Two crankshafts in a robot's lift must turn together; one of these rods on each side ties them.

What it has to do:
- Join two parallel pins, 16 mm in diameter and 240 mm apart. The datum is the first pin.
- Hold a lined bush at each end, 16 mm inside, 18 mm outside and 12 mm long, pressed in and not crushed.
- Fit between a collar and a clip on each pin, 12.4 mm apart, and move freely.
- Carry up to 2.9 kN in compression.
- Travel along an arc of 44 mm radius through 97° while staying level.
- Resist rust indoors without further care.

The yearly need is 1,000.

Compression over 240 mm suggests buckling, but the bushes decide the size. With a 22 × 12 mm waist the buckling load is π² × 210,000 × 3168 / 240² = 114 kN, against 2.9 kN.

Eyes of 30 mm leave 6 mm of steel round the 18 mm bushes. Even if one eye's net section took the full force, 2900 N / (12 × 12 mm²) is only 20 MPa, so S355 is ample.

The outline is laser-cut. Both faces are then machined to 12 mm, which matches the bushes and leaves 0.4 mm of end play between collar and clip; rolled plate would not hold that. The holes are drilled and reamed. The rod is zinc-plated with the bush seats plugged, because zinc there would squeeze the bushes on to their pins.

CAD program (CadQuery, mm):

```python
"""Coupling rod."""

import cadquery as cq
import math

LEAD = 0.5  # lead-in chamfer of shafts and seats
TOP_PIN_X = 120
LINK_T = 12
EYE = 15
BUSH_OD = 18

length = 2 * TOP_PIN_X
waist = EYE - 4
neck = math.sqrt(EYE**2 - waist**2)  # where the waist meets the eye

result = (
    cq.Workplane("XY")
    .moveTo(neck, waist)
    .lineTo(length - neck, waist)
    .threePointArc((length + EYE, 0), (length - neck, -waist))
    .lineTo(neck, -waist)
    .threePointArc((-EYE, 0), (neck, waist))
    .close()
    .extrude(LINK_T)
    .edges("|Z")
    .fillet(20)
    .faces(">Z")
    .workplane(origin=(0, 0, LINK_T))
    .pushPoints([(0, 0), (length, 0)])
    .cskHole(BUSH_OD, BUSH_OD + 2 * LEAD, 90)
)
```
